This is the standing body of a tabletop robot, 1,500 a year for dry halls; heights are from the table and positions from the vertical axis. It stands on four M8 bolts with heavy washers (21 across, 4 thick) on a 150 square and two 6 mm pins at x ±55, 75 in front, and carries a drive whose 153.8 rim lands at height 271, held by eight M6 on a 141 circle from 22.5° and one 5 mm dowel at the front, with four M4 screw heads under it at 45° and its 127 drum, motor and cables hanging inside; above the rim, the drive's 160 ring begins at height 285.1. It also takes a 148 round cover underneath (four M4 on a 137 circle at 45°), an 88 square plate in front (65.5 out, centre 93.5 high, four M4 on a 79 square), a 106 x 262 connector plate 140 behind (centre 144 high, six M4 on 96 x 240) and three M4 earth screws 10 inside it, and it bears 178 N m of torque, 70 N m of tilt and 150 N upward within 200 x 300 of floor.

The room inside is 145 wide, but the throat that the drive passes is only 130, so a steel core couldn't be drawn. The base is therefore gravity die cast in A356 round a sand core, then milled from four sides and painted. At this volume a permanent mould pays.

The column is 161 across with 8 mm walls. The connector box grows out of its rear, so column, box and foot are one casting. The foot is 18 thick, with pads milled down to 15.5 for the bolts' washers. Torque puts 178 / (4 × 0.106) = 420 N sideways on each table bolt. The bolt holes are 11 wide, because the two reamed 6 mm holes do the locating. A 13 mm bolt head would bear on only 1 mm round such a hole and sink into the aluminium, so the washers must not be left out.

The rim's seat is bored to 154, 0.2 over the rim. Its M6 threads are 16.5 deep, since they are cut in aluminium. The earth screws stand on a cast boss that is milled bare of paint.

The part in CadQuery (millimetres):

```python
"""Base."""

import math
import cadquery as cq

PITCH = {4: 0.7, 6: 1.0}  # ISO 261
DOWEL_D = 5
DOWEL_PRESS = 0.02
ARM_Z = 314
FOOT_W, FOOT_H, FOOT_R, FOOT_PAD_Z, FOOT_PAD_FROM, FOOT_PAD_R = 180, 18, 14, 15.5, 64.5, 6
TABLE_BOLTS = 150
TABLE_HOLE = 11
LOCATING_X, LOCATING_D = 55, 6
COLUMN_D, COLUMN_WALL, COLUMN_TOP, COLUMN_BLEND = 161, 8, 284.7, 6
THROAT_D, THROAT_Z, RIM_SEAT_D = 130, 249, 154
CAST_DRAFT, CAST_STOCK = 1.5, 1.5
BOX_W, BOX_Y, BOX_Z0, BOX_Z1, BOX_R, BOX_RIM, BOX_ARCH = 117, 140, 5, 283, 10, 12, 235
HATCH_Y = 65.5
HATCH_Z = 93.5
HATCH_W = 88
HATCH_SCREWS = 79
HATCH_WINDOW = 66
REAR_Z = 144
REAR_WINDOW = (84, 232)
REAR_SCREWS = (96, 240)
EARTH_X, EARTH_Y, EARTH_ZS, EARTH_BOSS, EARTH_PAD = -35, 130, (128, 140, 152), (14, 36), 12  # the base's earth boss, inside the connector box
FLOOR_Z, FLOOR_HOLE, COVER_D, COVER_Z, COVER_PCD = 17, 124, 148, 5.5, 137
RING_PCD = 141
BEARING_W = 13
SPIGOT_L = 6
RIM_T = 10
SHOULDER_SEAT = 14
RIM_SEAT_Z = ARM_Z - (SHOULDER_SEAT + BEARING_W + SPIGOT_L + RIM_T)

UP, DOWN, FRONT, REAR = (0, 0, 1), (0, 0, -1), (0, -1, 0), (0, 1, 0)


def ring(pcd, count, z=0, start=0):
    angles = [math.radians(start + 360 * k / count) for k in range(count)]
    return [(pcd / 2 * math.cos(a), pcd / 2 * math.sin(a), z) for a in angles]


def slope(degrees):
    return math.tan(math.radians(degrees))


def turned(profile):
    """Solid of revolution about Z from points (r, z)."""
    return cq.Workplane("XZ").polyline(profile).close().revolve(360, (0, 0, 0), (0, 1, 0))


def rounded(size, r, origin, out):
    """Rounded rectangle, size (x, z), on an upright plane that faces out."""
    x_dir = (-out[1], 0, 0)
    sketch = cq.Sketch().rect(*size).vertices().fillet(r)
    return cq.Workplane(cq.Plane(origin, x_dir, out)).placeSketch(sketch)


def drill(body, at, out, d, depth, core=0, drilled=0):
    """Cuts a pattern of like holes. at: their mouths; out: the way that they open; core, drilled: a blind hole's drill and its depth."""
    profile = [(0, 0), (d / 2, 0), (d / 2, -depth)]
    if drilled:
        if core != d:
            profile.append((core / 2, -depth))
        profile += [(core / 2, -drilled), (0, -drilled - 0.3 * core)]
    else:
        profile.append((0, -depth))
    cutter = turned(profile).solids().val()
    places = [cq.Plane(p, normal=out).location for p in at]
    return body.cut(cq.Compound.makeCompound([cutter.moved(place) for place in places]))


def tap_blind(body, at, out, m, screwed_in):
    depth = screwed_in + 2 * PITCH[m]
    return drill(body, at, out, m, depth, round(m - PITCH[m] + 0.01, 1), depth + 2 * PITCH[m])


def base_outside():
    """Foot, column and connector box; the die parts at y = 0."""
    half, fall = FOOT_W / 2, FOOT_W / 2 * slope(1)
    above = (
        cq.Workplane(cq.Plane((0, 0, FOOT_H), (1, 0, 0), (0, slope(1), 1)))
        .rect(2 * FOOT_W, 2 * FOOT_W)
        .extrude(20)
    )
    foot = (
        cq.Workplane("XY")
        .polyline([(half + fall / 2, 0), (half - fall / 2, half), (fall / 2 - half, half), (-half - fall / 2, 0)])
        .close()
        .extrude(FOOT_H + 1)
        .edges("|Z and >Y")
        .fillet(FOOT_R)
        .cut(above)
    )
    foot = foot.faces(">Z").edges("not <Y").fillet(2)
    foot = foot.union(foot.mirror("XZ"))

    column = (
        cq.Workplane("XY", origin=(0, 0, 2))
        .circle(COLUMN_D / 2)
        .extrude(COLUMN_TOP - 2)
        .rotate((0, 0, 0), (0, 0, 1), 90)
    )

    def at_column_root(edge):
        p = edge.positionAt(0.3)
        return abs(math.hypot(p.x, p.y) - COLUMN_D / 2) < 0.01 and edge.BoundingBox().zmax < FOOT_H + 1

    body = foot.union(column).edges().filter(at_column_root).fillet(COLUMN_BLEND)

    box = rounded((BOX_W, BOX_Z1 - BOX_Z0), BOX_R, (0, 0, (BOX_Z0 + BOX_Z1) / 2), REAR).extrude(BOX_Y, taper=1)
    high = HATCH_W / 2 + 2
    recess = (
        cq.Workplane("YZ")
        .polyline([(-HATCH_Y - 1, HATCH_Z - high), (-HATCH_Y - 1, HATCH_Z + high),
                   (-half, HATCH_Z + high + 3), (-half, HATCH_Z - high - 3)])
        .close()
        .extrude(half, both=True)
    )
    return body.union(box).cut(recess)


def base_room():
    """The room inside."""
    inner = COLUMN_D / 2 - COLUMN_WALL
    size = (BOX_W - 2 * COLUMN_WALL - 4, BOX_Z1 - COLUMN_WALL - FLOOR_Z)
    arch = cq.Workplane("XY", origin=(0, 0, BOX_ARCH)).circle(COLUMN_D / 2).extrude(COLUMN_TOP - BOX_ARCH)
    box = (
        rounded(size, 5, (0, 0, FLOOR_Z + size[1] / 2), REAR)
        .extrude(BOX_Y - BOX_RIM)
        .faces(">Y")
        .edges()
        .fillet(3)
        .cut(arch)
    )

    throat, seat = THROAT_D / 2, RIM_SEAT_D / 2
    room = turned([
        (0, -10), (FLOOR_HOLE / 2, -10), (FLOOR_HOLE / 2, FLOOR_Z),
        (inner - 4, FLOOR_Z), (inner, FLOOR_Z + 4),
        (inner, THROAT_Z - 4), (inner - 4, THROAT_Z),
        (throat, THROAT_Z), (throat, RIM_SEAT_Z), (seat, RIM_SEAT_Z),
        (seat, COLUMN_TOP + 10), (0, COLUMN_TOP + 10),
    ])
    high, back = HATCH_W / 2 + COLUMN_WALL, COLUMN_WALL - HATCH_Y
    wall = (
        cq.Workplane("YZ")
        .polyline([(back, HATCH_Z - high), (back, HATCH_Z + high),
                   (back - 20, HATCH_Z + high + 10), (back - 20, HATCH_Z - high - 10)])
        .close()
        .extrude(COLUMN_D, both=True)
    )
    hatch_window = rounded((HATCH_WINDOW, HATCH_WINDOW), 8, (0, 15 - HATCH_Y, HATCH_Z), FRONT).extrude(30, taper=CAST_DRAFT)
    rear_window = rounded(REAR_WINDOW, 8, (0, BOX_Y - BOX_RIM - 1, REAR_Z), REAR).extrude(30, taper=CAST_DRAFT)
    boss_at = (EARTH_X + EARTH_PAD / 2 - 1 - BOX_W / 4, EARTH_Y + CAST_STOCK, EARTH_ZS[1])
    boss = rounded((BOX_W / 2, EARTH_BOSS[1]), 3, boss_at, REAR).extrude(-EARTH_BOSS[0] - CAST_STOCK)
    return room.cut(wall).union(box).union(hatch_window).union(rear_window).cut(boss)


part = base_outside().cut(base_room())
part = part.cut(cq.Workplane("XY", origin=(0, 0, -1)).circle(COVER_D / 2 + 1).extrude(COVER_Z + 1))
part = part.cut(cq.Workplane("XZ", origin=(0, -HATCH_Y, HATCH_Z)).rect(FOOT_W, HATCH_W + 2).extrude(10))
for x, y in ((1, 1), (-1, 1), (-1, -1), (1, -1)):
    pad_at = (x * (FOOT_PAD_FROM - FOOT_PAD_R + 30), y * FOOT_PAD_FROM, FOOT_PAD_Z + FOOT_PAD_R + 1)
    part = part.cut(rounded((60, 2 * FOOT_PAD_R + 2), FOOT_PAD_R, pad_at, (0, y, 0)).extrude(40))
part = part.cut(
    cq.Workplane("XY", origin=(EARTH_X, EARTH_Y, EARTH_ZS[1]))
    .box(EARTH_PAD, 2 * CAST_STOCK, 2 * EARTH_BOSS[1], centered=(True, False, True))
)

# table bolts
bolt = TABLE_BOLTS / 2
part = drill(part, [(x * bolt, y * bolt, 0) for x in (-1, 1) for y in (-1, 1)], DOWN, TABLE_HOLE, FOOT_H)
# locating holes
part = drill(part, [(x, -bolt, 0) for x in (-LOCATING_X, LOCATING_X)], DOWN, LOCATING_D, FOOT_H)
# bottom cover
part = tap_blind(part, ring(COVER_PCD, 4, COVER_Z, 45), DOWN, 4, 6)
# ring bolts
part = tap_blind(part, ring(RING_PCD, 8, RIM_SEAT_Z, 22.5), UP, 6, 14.5)
# rim screws' heads
part = drill(part, ring(RING_PCD, 4, RIM_SEAT_Z, 45), UP, 8.5, 4, core=8.5, drilled=5)
# dowel
dowel = DOWEL_D - DOWEL_PRESS
part = drill(part, [(0, -RING_PCD / 2, RIM_SEAT_Z)], UP, dowel, 7, core=round(dowel - 0.2, 1), drilled=8)
# access plate
screw = HATCH_SCREWS / 2
part = drill(part, [(x * screw, -HATCH_Y, HATCH_Z + z * screw) for x in (-1, 1) for z in (-1, 1)], FRONT, 4, COLUMN_WALL + 0.5)
# connector plate
part = tap_blind(
    part,
    [(x * REAR_SCREWS[0] / 2, BOX_Y, REAR_Z + k * REAR_SCREWS[1] / 2) for x in (-1, 1) for k in (-1, 0, 1)],
    REAR, 4, 6,
)
# earth screws
part = tap_blind(part, [(EARTH_X, EARTH_Y, z) for z in EARTH_ZS], REAR, 4, 7.2)  # bare of paint under the lugs

result = part
```
